A sealed light box lies under a gel tank and is fixed to the power supply behind it. This part is its bottom. The tank stands on the bench, so the base carries only the box.

Millimetres; x from the middle, y back from the supply's front, z from the bench.
- Diffuser cap, rim at z 5: x ±59.8 from y -139 to -7.5, then x ±54 to y 7.9; walls 2 thick. It is glued on.
- The cap's rear wall is open for a lead from x -12 to -2, from its rim up; the lead needs only z 9 to 15.
- LED board, 1.6 thick, at z 5: x ±56.2, y -135.4 to -11.1, with a tail at x -15 to 1 reaching y -2.
- Supply: underside z 5, 2.9 mm screws from below at (±40, 24).
- Feet: 3 high, at (±38, -124).

Buffer may run under it. Quantity: 3,000 a year.

Feet of 3 mm and a board at z 5 leave 2 mm for the plate, so it is a flat moulding of that thickness. PC-ABS V0 insulates, bears buffer and takes glue.

The plate follows the cap's outline, then runs on as a tongue to y 32 under the supply, where two 3.2 mm holes take the screws. That fixes the box without metal on its wet part.

A rib 1.2 mm thick and 2.5 mm high runs round just inside the cap's walls, with 0.15 mm for glue. It locates the cap, gives the bond a second face and keeps the board in place with 0.25 mm of play.

A sill 9.7 mm wide fills the lower part of the cap's opening up to z 9, so that only the lead's own hole is left to seal.

All features stand on the upper face, so the mould needs no side core.

CAD program (CadQuery, mm):

```python
"""Light base."""

import math
import cadquery as cq

DRAFT = 1
FINE_DRAFT = 0.5
CLEAR_D = 3.2
BOTTOM_Z = 5
WIRE_HOLE_X, WIRE_HOLE_Z, WIRE_HOLE = -7, 12, (10, 6)  # to the light board
LIGHT_X, LIGHT_Y, NECK_X, NECK_Y, LIGHT_WALL = 59.8, (-139, -7.5), 54, 7.9, 2
BOND, LAP_T, LAP_H = 0.15, 1.2, 2.5
GEL_Y = -75.5
BASE_SCREWS = [(-40, 24), (40, 24)]


def lean(height, draft=DRAFT):
    return abs(height) * math.tan(math.radians(draft))


def span(half, about=0):
    return about - half, about + half


def inset(pair, by):
    return pair[0] + by, pair[1] - by


def block(xs, ys, zs, r):
    """A straight block with rounded upright edges."""
    return (
        cq.Workplane("XY", origin=(sum(xs) / 2, sum(ys) / 2, zs[0]))
        .rect(xs[1] - xs[0], ys[1] - ys[0])
        .extrude(zs[1] - zs[0])
        .edges("|Z")
        .fillet(r)
    )


def diffuser_form(by, top):
    """The diffuser's outline, inset and extruded from BOTTOM_Z to top."""
    zs, r = (BOTTOM_Z, top), max(3 - by, 0.5)
    return block(span(LIGHT_X - by), inset(LIGHT_Y, by), zs, r).union(
        block(span(NECK_X - by), (GEL_Y, NECK_Y - by), zs, r)
    )


under, lap = BOTTOM_Z - LIGHT_WALL, LIGHT_WALL + BOND

base = block(span(LIGHT_X), LIGHT_Y, (under, BOTTOM_Z), 3).union(
    block(span(NECK_X), (GEL_Y, BASE_SCREWS[0][1] + 8), (under, BOTTOM_Z), 3)
)

# locates board and diffuser, and takes the bond
rim = diffuser_form(lap, BOTTOM_Z + LAP_H).cut(diffuser_form(lap + LAP_T, BOTTOM_Z + LAP_H))
base = base.union(rim)

# the wire hole's sill
sill_y = (NECK_Y - lap - 0.2, NECK_Y)
sill = (
    cq.Workplane("XY", origin=(WIRE_HOLE_X, sum(sill_y) / 2, BOTTOM_Z))
    .rect(WIRE_HOLE[0] - 2 * BOND, sill_y[1] - sill_y[0])
    .extrude(WIRE_HOLE_Z - WIRE_HOLE[1] / 2 - BOTTOM_Z, taper=DRAFT)
)
base = base.union(sill)

for x, y in BASE_SCREWS:
    screw_hole = cq.Solid.makeCone(
        CLEAR_D / 2 - lean(LIGHT_WALL, FINE_DRAFT),
        CLEAR_D / 2,
        LIGHT_WALL,
        cq.Vector(x, y, under),
        cq.Vector(0, 0, 1),
    )
    base = base.cut(cq.Workplane(obj=screw_hole))

result = base
```
